This part closes the top of an open cassette for ten 300 mm wafers, ties its four uprights together and carries the lifting handle. Measured from the middle of the front edge, with x rearward, two 20 mm side walls run from x 0 to 250 with outer faces at y ±160; their M4 threads are at x 20, 90, 160 and 230 and their 3 mm dowels, 5 mm proud, at x 55 and 195, all at y ±150. Two rear posts, within y ±75 and ending at x 320, have M4 threads at (310, ±64) and (296, ±58) and like dowels at (315.5, ±70.5) and (291, ±52). The handle's 26 x 14 mm feet stand at x 124, y ±59, long side along x; its M6 screws, at y ±60, reach 6 mm below the outer face and lift with 200 N. Frame screw heads must not stand proud, oven air at 120 °C must pass through, and weight counts. Yearly need: 300.

The handle screws settle the thickness: 6 mm gives their M6 threads one diameter of engagement. The M4 countersinks go 2.5 mm deep, which leaves 3.5 mm of metal below them.

I mill the plate from 7075-T6 on both sides and hard anodise it. Twenty-one holes of 35 mm at 52 mm pitch pass the air and save 0.34 kg. The grid leaves out four holes that would undercut the handle's feet.

With 100 N at each foot, 90 mm inside the wall screws, the bending moment is 9,000 N·mm. The middle row of holes leaves 145 mm of width, so the average stress is 9,000 / (145 x 6²/6) = 10 MPa.

The rear corners hold nothing, so they are cut back 60 mm and rounded. Dowel holes are 3.1 mm, a slip fit that locates the uprights within about 0.1 mm and lets the plate lift off for service.

CAD program (CadQuery, mm):

```python
"""Top plate."""

import cadquery as cq

WIDTH = 320
DEPTH = 320
EASE = 0.5          # chamfer on the outline and the 35 mm holes, both faces
CORNER = 1          # chamfer down the two front corners
TIP_SPAN = 280
PLATE_T = 6
REAR_CUT, SHOULDER_R, REAR_R = 60, 40, 10
HOLE_D, HOLE_PITCH, HOLE_ROWS, HOLES_X = 35, 52, 5, 150
WALL_T = (WIDTH - TIP_SPAN) / 2
POST_SPAN = 150
HANDLE_SCREWS = 120
TOP_HANDLE_X = HOLES_X - HOLE_PITCH / 2
FEET = (-HANDLE_SCREWS / 2, HANDLE_SCREWS / 2)
M6 = 6
M4_CLEAR = 4.5
SINK_D = 9.4
WALL_SCREWS = [(x, WALL_T / 2) for x in (20, 90, 160, 230)]
POST_SCREWS = [(-10, 11), (-24, 17)]
DOWEL_SLIP = 3.1
WALL_DOWELS = [(x, WALL_T / 2) for x in (55, 195)]
POST_DOWELS = [(-4.5, 4.5), (-29, 23)]
FRAME_SCREWS, FRAME_DOWELS = (
    [(x0 + x, side * (y0 - y)) for x0, y0, places in ((0, WIDTH / 2, in_wall), (DEPTH, POST_SPAN / 2, in_post))
     for side in (-1, 1) for x, y in places]
    for in_wall, in_post in ((WALL_SCREWS, POST_SCREWS), (WALL_DOWELS, POST_DOWELS)))
HOLE_STEPS = [(i - (HOLE_ROWS - 1) / 2) * HOLE_PITCH for i in range(HOLE_ROWS)]
BOTTOM_HOLES = [(HOLES_X + x, y) for x in HOLE_STEPS for y in HOLE_STEPS]
TOP_HOLES = [(x, y) for x, y in BOTTOM_HOLES if abs(x - TOP_HANDLE_X) > HOLE_PITCH or abs(y) != HOLE_PITCH]


def plate_outline():
    return (
        cq.Workplane("XY")
        .box(DEPTH, WIDTH, PLATE_T, centered=(False, True, False))
        .edges("|Z and >X").chamfer(REAR_CUT)
        .edges("|Z").edges(">>X[-2]").fillet(SHOULDER_R)
        .edges("|Z and >X").fillet(REAR_R)
        .edges("|Z and <X").chamfer(CORNER)
    )


def plate(holes):
    """A perforated plate, outer face up. Origin: middle of the front edge."""
    return (
        plate_outline()
        .faces(">Z").workplane(origin=(0, 0, 0))
        .pushPoints(holes).hole(HOLE_D)
        .faces("|Z").edges().chamfer(EASE)
        .faces(">Z").workplane(origin=(0, 0, 0))
        .pushPoints(FRAME_SCREWS).cskHole(M4_CLEAR, SINK_D, 90)
        .pushPoints(FRAME_DOWELS).hole(DOWEL_SLIP)
    )


result = (
    plate(TOP_HOLES)
    .faces(">Z").workplane(origin=(0, 0, 0))
    .pushPoints([(TOP_HANDLE_X, y) for y in FEET]).hole(M6)
)
```
